- Joins a toy robot's tail frame to the beam that carries its solar panel. One stands on each side of the beam, 200,000 a year in all, and both should be the same piece.
- Datum: the frame's rear pin, s = 0, with s running to the rear.
- Frame: pins at s = 0 and −11.5, entering from outside.
- Beam: pins at s = 7.5 and 15, entering from inside.
- All pins have hexagon ends, 4.2 mm over corners and 3.45 mm long, behind 1 mm collars. Frame and beam faces are 5.5 mm apart.
- Worst load: a child lifts the 150 g robot by its tail, which bends each stay by 60 N·mm in its own plane.
- Pins are pushed in and pulled out by hand, many times.

With 1 mm collars on both sides, 5.5 mm between the faces leaves 3.5 mm for the bar. All four pins lie on one line, so a straight bar does, and it serves either side because it is symmetric about that line.

The width is 7 mm with 4 mm holes. At a hole the section modulus is 3.5 × (7³ − 4³)/(6 × 7) = 23 mm³, so lifting by the tail gives 60/23 = 2.6 MPa. ABS carries that easily, and it lets the hexagon corners bite without splitting the 1.5 mm beside each hole.

The holes go right through and are chamfered at both mouths, so a pin can enter from either face. A pocket 2 mm deep in the back, between the two front holes, thins the longest solid stretch. Everything opens along one direction, so it is moulded in a plain two-plate mould.

The model, in FreeCAD:

```python
"""Tail stay."""

import math
import FreeCAD as App
import Part
from FreeCAD import Vector

BAR = 3.5  # thickness of every bar
R = 3.5  # half a bar's width
HOLE = 4
LEAD_IN = 0.3
DRAFT, BEVEL = 1, 0.4
CORE_DEPTH = 2

O = (0, 0)
STAY_FRONT = (-11.5, 0)
STAY_REAR = [(7.5, 0), (15, 0)]


def outline(corners, r, z=0):
    """The wire of a belt laid anticlockwise round wheels of radius r at the corners."""
    centres = [Vector(x, y, z) for x, y in corners]
    runs = []
    for a, b in zip(centres, centres[1:] + centres[:1]):
        way = (b - a).normalize()
        out = way.cross(Vector(0, 0, 1)) * r
        runs.append((way, a + out, b + out))
    edges = []
    for centre, before, after in zip(centres, runs[-1:] + runs, runs):
        middle = centre + (before[0] - after[0]).normalize() * r
        edges.append(Part.Arc(before[2], middle, after[1]).toShape())
        edges.append(Part.LineSegment(after[1], after[2]).toShape())
    return Part.Wire(edges)


def box(x0, x1, y0, y1, r):
    """The corner centres of a rectangle rounded by r."""
    return [(x0 + r, y0 + r), (x1 - r, y0 + r), (x1 - r, y1 - r), (x0 + r, y1 - r)]


def pad(corners, r, z0, z1, draft=DRAFT):
    """A solid on an outline from z0 to z1; it narrows on the way."""
    inset = abs(z1 - z0) * math.tan(math.radians(draft))
    return Part.makeLoft([outline(corners, r, z0), outline(corners, r - inset, z1)], True, True)


def pin_hole(point):
    """The kit's hole through a bar, chamfered at both mouths."""
    r, mouth = HOLE / 2, HOLE / 2 + LEAD_IN
    profile = [(0, -8), (mouth + 0.15, -8), (mouth, 0), (r, LEAD_IN), (r, BAR - LEAD_IN),
               (mouth, BAR), (mouth + 0.15, BAR + 8), (0, BAR + 8), (0, -8)]
    section = Part.Face(Part.makePolygon([Vector(x, 0, z) for x, z in profile]))
    return section.revolve(Vector(0, 0, 0), Vector(0, 0, 1), 360).translated(Vector(*point, 0))


stay = pad([STAY_FRONT, STAY_REAR[1]], R, 0, BAR)

# Breaks the edges between the bar's outer face and its sides
stay = stay.makeChamfer(BEVEL, [e for e in stay.Edges if e.BoundBox.ZMin > BAR - 0.01])

# A pocket in the bar's back
stay = stay.cut(pad(box(-7.8, -3.7, -2.1, 2.1, 0.8), 0.8, 0, CORE_DEPTH))

for point in [STAY_FRONT, O, *STAY_REAR]:
    stay = stay.cut(pin_hole(point))

result = stay
Part.show(result)
```
